An airless mower tyre is 77 mm wide, but its wheel body supports only the outer half. This part clamps the tyre to the wheel body and supports the inner half.

Datum: the wheel body's clamping face, measured inward toward the chassis. The tyre's rubber flange lies on that face. It is 4 mm thick, starts at a radius of 86 mm, and should be squeezed by about a tenth. From there the tyre's sleeve runs inward to 38 mm, with a bore of 207 mm at the flange and 208 mm at its end. The wheel body has twelve bosses for 4.2 mm tapping screws on a 190 mm circle. The clamping face is only the ends of these bosses, each 9 mm across, and a rim 2.4 mm wide outside 103 mm radius; between the bosses it is open.

The inner half of the tread carries up to 150 N, at any point round the wheel. Mud, water and sunlight reach it. Quantity: 600 a year.

Clamping asks for a flat flange, and supporting the tread asks for a barrel. One L-shaped ring does both. I mould it in ASA, which stands the sunlight, since 600 a year pay for a simple two-part tool.

The flange is 3 mm thick and covers the rubber from 86 to 104 mm radius. Twelve 4.5 mm holes take the screws. Drawn up until the screw heads' seat is 6.6 mm from the bosses, it leaves 3.6 mm for the 4 mm rubber. The tyre is gripped at the twelve bosses, not all round: for some 40 mm between them nothing backs the rubber. Only the rubber stops the ring, so the screws must be driven to that depth with a depth stop, not to a torque, which would crush the rubber at the bosses. The wheel body lies on its outer rim in a driver stand, and the stop is set from the stand's table: a stop that rests on the ring would sink with it.

The barrel is also 3 mm thick and reaches to 37 mm, just short of the sleeve's end, so no part of the tread hangs free. Its outside grows from 208 to 209 mm, about 1 mm over the rubber's bore, which keeps the sleeve tight.

That growth is also the draft. Inside and outside both widen toward the open edge, so core and cavity draw off without slides.

CAD program (OpenSCAD, mm):

```openscad
/* Tyre ring. The rim's inner half: it clamps the tyre's flange on the wheel body, and its barrel carries the inner half of the tread.
z = 0 is the face under the screw heads, 6.6 inward of the wheel body's clamping face; z runs outward, toward that face, so the barrel lies below 0. */

$fn = 96;
eps = 0.01;

CLEAR = 4.5;  // M4 clearance hole, ISO 273

TYRE_Z = [-21, 56];
BARREL_Z = 17;
TYRE_FLANGE = 4;
CLAMP_T = 3;
CLAMP_R = [86, 104];
CLAMP_SQUEEZE = 0.4;
TYRE_SCREWS = 12;
TYRE_SCREWS_D = 190;

CLAMP_Z = BARREL_Z - TYRE_FLANGE + CLAMP_SQUEEZE - CLAMP_T;

bore = 2 * CLAMP_R[0];
d = 2 * CLAMP_R[1];
edge = TYRE_Z[0] + 1 - CLAMP_Z;

// The point at a distance from a, toward b.
function toward(a, b, distance) = a + distance * (b - a) / norm(b - a);

// Half the section of a round piece, through [diameter, z] or [diameter, z, chamfer].
module half_section(points) {
    n = len(points);
    corners = [for (p = points) [p[0] / 2, p[1]]];
    polygon([
        for (k = [0 : n - 1])
            each len(points[k]) > 2
                ? [for (side = [corners[(k + n - 1) % n], corners[(k + 1) % n]])
                      toward(corners[k], side, points[k][2])]
                : [corners[k]]
    ]);
}

// Round holes, evenly spaced on a circle.
module screw_holes() {
    for (k = [0 : TYRE_SCREWS - 1])
        rotate([0, 0, k * 360 / TYRE_SCREWS])
            translate([TYRE_SCREWS_D / 2, 0, -eps])
                cylinder(d = CLEAR, h = CLAMP_T + 2 * eps);
}

difference() {
    rotate_extrude($fn = 360)
        half_section([
            [bore, 0],
            [d - 2 * CLAMP_T, 0, 1],
            [d - 2 * CLAMP_T + 1, edge],
            [d + 1, edge],
            [d, CLAMP_T, 1.5],
            [bore, CLAMP_T]
        ]);
    screw_holes();
}
```
